This is the fixed body of a tilting waterjet head, 200 a year, hosed down in use, which carries the vertical axis and passes a tilting moment of about 42 N m to the machine slide. Measured from that axis at the underside, with x pointing away from the slide, a reducer enters from below (body 74 mm and 25.5 long, flange 95, twelve M3 on 84), inside a seal housing with a 107.8 mm spigot and six M5 on 121; a motor at x = -70 stands on a plate with four M5 on 46 x 82, its shaft ending 25 mm up, and drives a 9 mm belt whose middle runs 35.5 mm up and which is 50 mm wide over its pulleys. The slide takes four M6 in the end at x = -120, at y = -37 and 46 and heights 9 and 38, while a side plate at y = 67, a top cover and a bearing support above the reducer also screw on. The earth leads take an M4 in the top at x = 47, y = 0.

The reducer bore, the belt space and the slide face must stay true to one another, so I mill all three in one block of 6061-T6, 187 x 134 x 47 mm. At 200 a year a casting would still need these faces cut.

A recess 108 mm across and 2 deep centres the seal housing and seats the reducer, whose 74 mm bore runs on upwards. The belt bay is 68 mm wide, which leaves 9 mm beside the belt. Its floor lies 27 mm up, above the end of the motor shaft, so a well under the motor goes down to 18 and leaves 7 mm.

On the slide face the 42 N m acts across screw rows 29 mm apart: 42 / 0.029 = 1.4 kN on the upper pair. Their threads are 14 mm deep and stand beside the bay, not behind it. The face round them is cut back 1 mm, so a raised pad does the locating. The case's corners are 16 mm, which leaves the end flat to y = 51 and so the pad flat right to its edge at y = 50.5. With 22 mm corners it would be flat only to y = 45, and the two screws at y = 46 would stand 1 mm past its bearing face. The top cover and its gasket share the case's outline, so I ask their designers for 16 mm corners too; with 22 mm there, the case would stand out 2.5 mm at each corner. Dowel holes in the top and side place the cover and the side plate.

The model, in build123d:

```python
"""C case."""

import math
from build123d import *

PITCH = {3: 0.5, 4: 0.7, 5: 0.8, 6: 1, 8: 1.25}  # ISO metric coarse
LEAD = 0.5  # lead-in chamfer of bores and spigots
DOWEL_PRESS = 0.03
C_GEAR = dict(flange=95, flange_t=8, pcd=84, screws=12, body=74, depth=25.5, out_z=19, length=51.5, bore=21, shaft=26,
              out_d=62, out_pcd=46, out_m=4, in_d=34, in_pcd=27.5)  # hollow strain wave unit, size 20
C_OFFSET = 70
CASE_H = 47
CASE_X0 = -120
CASE_X1 = 67
CASE_W = 134
CASE_R = 16  # keeps the slide face flat past the edge of the mounting pad; cover and gasket take the same
CASE_RECESS_D, CASE_RECESS = 108, 2  # centres the housing and seats the reducer
CASE_FLOOR, CASE_ROOM_D, BAY_X0, BAY_W, BAY_R, WELL_X1, WELL_FLOOR = 27, 82, -104, 68, 12, -46, 18
MOUNT_HOLES = [(y, z) for y in (-37, 46) for z in (9, 38)]  # M6, for the machine's Z slide; the pattern lies toward the side plate
PAD_RIM, PAD_Z, PAD_T = 4.5, 1.5, 1  # the pad round them, whose edges are the shoulders that square the head on the slide
RIM_SCREWS = [(x, y) for x in (CASE_X0 + 12, CASE_X1 - 12) for y in (-56, 56)]
C_EARTH = (47, 0)
BLOCK_SCREWS = [(x, z) for x in (-66, 36) for z in (12, 36)]  # M6, for the side plate
BLOCK_DOWELS, SLIDE_DOWELS = ([(x, z) for x in (20, -50)] for z in (24, 66))  # the first two are pressed in here and enter a hole and a slot in the side plate; the others are in that plate alone
COVER_DOWELS = [(CASE_X1 - 6, 0), (CASE_X0 + 6, 0)]  # pressed in here; they enter a hole and a slot in the cover
FLANGE_PCD = 121
FLANGE_START = 15
C_PLATE = dict(length=64, width=102, t=8, r=10, slots=(23, 41), m=5, travel=4)
BRIDGE_SCREWS = [(x, y) for x in (-17, 17) for y in (-46, 46)]
C_DOWEL = (5, 16)
C_DOWEL_OUT, A_DOWEL_OUT = 5, 4  # how far the side plate's and the cover's dowels stand out
A_DOWEL = (4, 12)
DOWN = (Align.CENTER, Align.CENTER, Align.MAX)
FLIP = Rot(180, 0, 0)


def ring(pcd, count, start=0):
    return [(pcd / 2 * math.cos(a), pcd / 2 * math.sin(a)) for a in (math.radians(start + 360 * k / count) for k in range(count))]


def corners(x, y, about=0):
    return [(about + i * x, j * y) for i in (-1, 1) for j in (-1, 1)]


def on_top(points, z):
    return Locations(*[Pos(x, y, z) for x, y in points])


def underneath(points, z=0):
    return Locations(*[Pos(x, y, z) * FLIP for x, y in points])


def facing(points, way):
    return Locations(*[Plane(p, z_dir=way).location for p in points])


def bore(d, depth):
    Cylinder(d / 2, depth, align=DOWN, mode=Mode.SUBTRACT)


def seat(d, depth, lead=LEAD):
    """A bore with its lead-in."""
    bore(d, depth)
    Cone(d / 2, d / 2 + lead, lead, align=DOWN, mode=Mode.SUBTRACT)


def tapped(m, depth):
    """A blind thread, drilled two pitches deeper."""
    bore(m, depth)
    bore(m - PITCH[m], depth + 2 * PITCH[m])


def dowel_seat(dowel, out):
    bore(dowel[0] - DOWEL_PRESS, dowel[1] - out)


def slab(x0, x1, width, radius, z=0):
    with BuildSketch(Plane.XY.offset(z), mode=Mode.PRIVATE) as outline:
        with Locations(((x0 + x1) / 2, 0)):
            RectangleRounded(x1 - x0, width, radius)
    return outline.sketch


FLANGE_SCREWS = ring(FLANGE_PCD, 6, FLANGE_START)
C_GEAR_SCREWS = ring(C_GEAR["pcd"], C_GEAR["screws"])
C_PLATE_SCREWS = corners(*C_PLATE["slots"], -C_OFFSET)
PAD_Y0, PAD_Y1 = MOUNT_HOLES[0][0] - PAD_RIM, MOUNT_HOLES[-1][0] + PAD_RIM
THREAD = {3: 9, 4: 12, 5: 13, 6: 14}  # depth of blind threads in the large aluminium pieces

with BuildPart() as case:
    extrude(slab(CASE_X0, CASE_X1, CASE_W, CASE_R), CASE_H)
    extrude(slab(BAY_X0, 0, BAY_W, BAY_R, CASE_FLOOR), CASE_H, mode=Mode.SUBTRACT)  # belt room
    extrude(slab(BAY_X0, WELL_X1, BAY_W, BAY_R, WELL_FLOOR), CASE_H, mode=Mode.SUBTRACT)
    with Locations((0, 0, CASE_H)):
        bore(CASE_ROOM_D, CASE_H - CASE_FLOOR)
    with underneath([(0, 0)]):
        seat(CASE_RECESS_D, CASE_RECESS)
    with underneath([(0, 0)], CASE_RECESS):
        seat(C_GEAR["body"], CASE_FLOOR)  # H7 for the reducer
    with underneath(C_GEAR_SCREWS, CASE_RECESS):
        tapped(3, THREAD[3])
    with underneath(FLANGE_SCREWS):
        tapped(5, THREAD[5])
    with on_top(RIM_SCREWS + C_PLATE_SCREWS + BRIDGE_SCREWS, CASE_H):
        tapped(5, THREAD[5])
    with on_top([C_EARTH], CASE_H):
        tapped(4, THREAD[4])
    with on_top(COVER_DOWELS, CASE_H):
        dowel_seat(A_DOWEL, A_DOWEL_OUT)
    with BuildSketch(Plane.YZ.offset(CASE_X0)):  # relief round the mounting pad
        Rectangle(CASE_W, CASE_H, align=(Align.CENTER, Align.MIN))
        with Locations((PAD_Y0, PAD_Z)):
            Rectangle(PAD_Y1 - PAD_Y0, CASE_H, align=Align.MIN, mode=Mode.SUBTRACT)
    extrude(amount=PAD_T, mode=Mode.SUBTRACT)
    with facing([(CASE_X0, y, z) for y, z in MOUNT_HOLES], (-1, 0, 0)):
        tapped(6, THREAD[6])
    with facing([(x, CASE_W / 2, z) for x, z in BLOCK_SCREWS], (0, 1, 0)):
        tapped(6, THREAD[6])
    with facing([(x, CASE_W / 2, z) for x, z in BLOCK_DOWELS], (0, 1, 0)):
        dowel_seat(C_DOWEL, C_DOWEL_OUT)

result = case.part
```
